On a solar light, the joint that turns the panel has its adjusting screw at the bottom of a deep round cup. Leads pass beside the screw and must be hidden and protected from the screwdriver, while the screw stays within reach. Depths are measured from the cup's mouth.

- Cup (ASA): bore 26.4 mm to a depth of 3 mm, then a shoulder to 25.8 mm.
- Screw head, on the axis: 8 mm across from 9.3 to 7.3 mm deep, then tapering to its top at 5.8 mm.
- Leads: beside the head, rising to 7.5 mm deep, then out to a passage in the cup's wall, where they reach 5.8 mm deep.
- The piece may not stand out of the mouth.
- It is fitted once and never removed.
- Outdoor use; the only load is a slipping screwdriver.
- 100,000 pieces a year.

A plain lid would hide the screw, so this piece is a ring with a well in the middle. It is ASA, injection-moulded and solvent-cemented into the ASA cup.

The skirt is 26.3 mm across, which leaves 0.05 mm a side for cement, and it rests on the shoulder at 3 mm. The face lies level with the mouth, with its middle sunk by 0.3 mm.

The well is 11.4 mm wide at the top and reaches 7.3 mm below the mouth. Its 1 mm floor reaches over the leads and has an 8.6 mm hole round the screw head, so a screwdriver finds the screw and not the wires. The leads have only about 0.2 mm to spare under the floor, so they must be laid flat before the collar goes in.

The gate sits on a flat cut 0.5 mm into the skirt, so that its stub does not foul the bore.

CAD program (FreeCAD, mm):

```python
"""Screw collar. Closes the cup flush, and leaves a well over its screw; the floor of the well covers the leads."""

from math import radians, tan
import FreeCAD as App
import Part
from FreeCAD import Vector

DRAFT = 1.0
SEAT = 3.0
BOND = 0.05
KNUCKLE_BORE = 13.2
COLLAR_WELL, COLLAR_DEPTH, COLLAR_HOLE = 5.7, 7.3, 4.3
GATE_FLAT = 0.5  # a flat on the collar's skirt keeps the gate's stub clear of the cup's bore


def rise(run, angle=DRAFT):
    return run * tan(radians(angle))


def turned(*outline):
    """A solid about z through points (radius, z)."""
    points = [Vector(r, 0, z) for r, z in outline]
    face = Part.Face(Part.makePolygon(points + points[:1]))
    return face.revolve(Vector(0, 0, 0), Vector(0, 0, 1), 360)


skirt, well, depth = KNUCKLE_BORE - BOND, COLLAR_WELL, COLLAR_DEPTH
collar = turned((well, -0.3), (11.5, -0.3), (11.5, 0), (skirt - 0.4, 0), (skirt, -0.4), (skirt, -SEAT), (skirt - 1.4, -SEAT), (skirt - 1.5, -1.8), (well + 1.3, -1.8),
                (well + 1.3 - rise(depth), -depth), (COLLAR_HOLE, -depth), (COLLAR_HOLE, 1 - depth), (well - rise(depth), 1 - depth))
collar = collar.cut(Part.makeBox(2 * GATE_FLAT, 2 * skirt, 2 * depth, Vector(skirt - GATE_FLAT, -skirt, -depth)))

result = collar
Part.show(result)
```
